In a gear hobbing machine the power feed is taken from the shaft that drives the work table, by a right-hand single-start worm of module 4 that turns a 20-tooth bronze wheel. The worm sits on a 45 mm shaft with a 14 mm key, between the inner ring of a 6209 bearing and a circlip 72 mm from it; the wheel's axis crosses 47 mm from the bearing, 76 mm above the shaft, and the passage round the shaft is 88 mm high. At worst the wheel pushes along the worm with 1.0 kN; oil drips on the mesh, and 60 machines a year need one each.

The 76 mm between the axes sets the worm's size. With the wheel's pitch diameter of 80 mm, it leaves 2 x 76 - 80 = 72 mm for the worm's. The thread's root then lies at 31.2 mm radius, 4 mm outside the corners of the keyway in the 45 mm bore, and the 80 mm outside clears the 88 mm passage by 4 mm above and below.

The thread is 50 mm long. The wheel's tips reach into it over a chord of 2 x √(44² - 36²) = 50.6 mm, so more length would hardly touch.

A plain 60 mm hub fills the space to the bearing. It bears on the inner ring, stays clear of the outer one, and saves a separate spacer.

The thread slides on bronze all day, so the worm is 20MnCr5, case-hardened. It is turned, chased on the lathe and broached, and the bore is ground after hardening.

CAD program (CadQuery, mm):

```python
"""Take-off worm. z = 0 is the middle of the thread, under the wheel's axis; the bearing's face lies at z = -47 and the circlip's at z = 25."""

from math import pi, radians, tan
import cadquery as cq

SLIP = 0.02
COLUMN_LEFT = 410
WORM_M = 4
TAKE_OFF_X = 457
TAKE_OFF_D = 72
TAKE_OFF_END = 482
PRESSURE = radians(20)
BACKLASH = 0.08
KEY_SIZES = [(65, (20, 12, 7.5, 4.9, 36)), (44, (14, 9, 5.5, 3.8, 45)), (38, (12, 8, 5, 3.3, 36)), (30, (10, 8, 5, 3.3, 25)), (22, (8, 7, 4, 3.3, 22))]


def key_section(d):
    """DIN 6885: width, height, depth in the shaft, depth in the hub, and the length used here."""
    return next(row for over, row in KEY_SIZES if d > over)


def keyed_bore(d, span):
    width, _, _, depth, _ = key_section(d)
    start, length = min(span), max(span) - min(span)
    keyway = cq.Workplane("XY", origin=(0, 0, start)).box(
        d / 2 + depth, width + SLIP, length, centered=(False, True, False)
    )
    return cq.Workplane("XY", origin=(0, 0, start)).circle(d / 2).extrude(length).union(keyway)


def worm_thread(m, d, turns, backlash=BACKLASH):
    """A right-hand single-start worm about z = 0, where its groove lies on +x."""
    lead, root, over = pi * m, d / 2 - 1.2 * m, d / 2 + 1.1 * m
    gap = [(r, (lead + backlash * m) / 4 + (r - d / 2) * tan(PRESSURE)) for r in (root, over)]
    helix = cq.Wire.makeHelix(lead, lead, d / 2)
    groove = (
        cq.Workplane("XZ")
        .polyline([(r, -h) for r, h in gap] + gap[::-1])
        .close()
        .sweep(helix, isFrenet=True)
    )
    thread = (
        cq.Workplane("XY")
        .cylinder(round(turns * lead), d / 2 + m)
        .rotate((0, 0, 0), (0, 0, 1), 90)
    )
    for k in range(-(turns // 2) - 1, turns // 2 + 1):
        thread = thread.cut(groove.translate((0, 0, k * lead)))
    return thread


shaft = (
    cq.Workplane("XY", origin=(0, 0, COLUMN_LEFT - TAKE_OFF_X))
    .circle(60 / 2)
    .extrude(TAKE_OFF_X - COLUMN_LEFT)
    .faces("<Z")
    .edges()
    .chamfer(1)
)

worm = (
    worm_thread(WORM_M, TAKE_OFF_D, 4)
    .union(shaft)
    .cut(keyed_bore(45, (COLUMN_LEFT - TAKE_OFF_X, TAKE_OFF_END - TAKE_OFF_X)))
)

result = worm
```
